A servo tilts the body of a robotic bird; this part holds the servo above the deck and limits the tilt. Datum: the tilt axis, x forward, z up, in mm.

- Servo: 40 across, x ±10, z -30 to 10. On each side a round boss, 12 diameter and 1.6 proud, lies on the axis, and M2 threads at x 7.5, z -11 and -25.
- Turning discs, 20 diameter, start 23.5 from the middle on both sides.
- Deck at z -35, with M3 threads at x -14.5 and 9.5, y ±12.
- A bracket turns with the discs. Its flat web passes over the servo, underside 25 from the axis, 25 long and 53 wide inside. It works from 27° back to 3° forward, and must land on a stop at 31° back and at 7° forward.
- Loads: 1.1 N m from the servo; 0.4 N m on the front stop.
- Outdoors, up to 70 °C. Ten a year.

Only 3.5 mm lie between the servo's side and each disc, so the cheeks must be thin and stiff: 2 mm aluminium, cut by laser and bent into one U, 40.2 mm inside. That leaves 1.4 mm to the discs. At ten a year it needs no tooling.

Each cheek has a half-round seat of 12.2 mm for the servo's boss, open above, so the servo drops in. The seats and four M2 screws share the torque: the lower screws lie 26 mm from the axis and see about 1.1 / 0.026 / 2 = 21 N each.

The stops are part of the right cheek, two prongs that rise past the seat. Their tips are cut at 7° and 31°, so the web lands flat on them. At the front the load is about 0.4 / 0.0085 = 47 N, mostly straight down a prong 5 mm wide at its tip. Black anodising protects the sheet.

The model, in CadQuery:

```python
"""Post. About the pitch axis."""

import math
import cadquery as cq

SIDES = (-1, 1)  # right, left
M3_CLEAR = 3.4
DECK_Z = 59
PITCH_AT, BODY_SLOPE, PITCH_RANGE = (-29, 0, 94), 27, 30
SERVO_ACROSS = 40
SERVO_BOSS, SERVO_PLAY = (12, 1.6), 0.2
CASE_SCREWS = [(7.5, -11), (7.5, -25)]
M2_CLEAR = 2.4
SHEET_T, BEND_R = 2, 2
POST_X, POST_WAIST, POST_SHOULDER, POST_HEEL, POST_CORNER = (-19, 14), (-12, -7), -9, -22, 0.8
POST_DROP, POST_INSIDE, POST_SEAT_R = PITCH_AT[2] - DECK_Z, SERVO_ACROSS + SERVO_PLAY, (SERVO_BOSS[0] + SERVO_PLAY) / 2
POST_SCREWS = [(sum(POST_X) / 2 + x * 12, y * 12) for x in SIDES for y in SIDES]  # 24 mm square
BRACKET_H = 27
PITCH_STOPS, PRONGS_X = (PITCH_RANGE + 4, -4), ((POST_X[1], 9), (-18.5, -23))
PRONG_TIPS = [[(x, (BRACKET_H - SHEET_T - x * math.sin(a)) / math.cos(a)) for x in tip] for tip, a in zip(PRONGS_X, (math.radians(stop - BODY_SLOPE) for stop in PITCH_STOPS))]
POST_TOPS = [(PRONG_TIPS[0], [*PRONG_TIPS[1], POST_WAIST]), ([(POST_X[1], 0)], [(POST_SHOULDER, 0)])]  # right, left; each before and behind the seat


def trough(width, height, radius):
    """A block along x that stands on z = 0, its lower edges rounded."""
    return (
        cq.Workplane("XY")
        .box(2 * POST_DROP, width, height, centered=(True, True, False))
        .edges("|X and <Z")
        .fillet(radius)
    )


def channel(width, height):
    """A bent U that stands on z = 0, open at the top."""
    inside = trough(width, height - SHEET_T, BEND_R).translate((0, 0, SHEET_T))
    return trough(width + 2 * SHEET_T, height, BEND_R + SHEET_T).cut(inside)


def cheek(side, front, rear):
    """One side's outline, from the middle outwards."""
    return (
        cq.Workplane("XZ")
        .moveTo(POST_SEAT_R, 0)
        .threePointArc((0, -POST_SEAT_R), (-POST_SEAT_R, 0))
        .polyline(
            [*rear, (POST_X[0], POST_HEEL), (POST_X[0], -POST_DROP), (POST_X[1], -POST_DROP), *front],
            includeCurrent=True,
        )
        .close()
        .extrude(-side * SERVO_ACROSS)
        .edges("|Y")
        .filter(lambda e: e.Center().z > POST_WAIST[1] + 1 and abs(e.Center().x) > POST_SEAT_R + 1)
        .fillet(POST_CORNER)
    )


right, left = [cheek(side, *top) for side, top in zip(SIDES, POST_TOPS)]
case_holes = cq.Workplane("XZ").pushPoints(CASE_SCREWS).circle(M2_CLEAR / 2).extrude(SERVO_ACROSS, both=True)
deck_holes = (
    cq.Workplane("XY", origin=(0, 0, -POST_DROP))
    .pushPoints(POST_SCREWS)
    .circle(M3_CLEAR / 2)
    .extrude(SHEET_T)
)

result = (
    right.union(left)
    .intersect(channel(POST_INSIDE, POST_DROP + BRACKET_H).translate((0, 0, -POST_DROP)))
    .cut(case_holes)
    .cut(deck_holes)
)
```
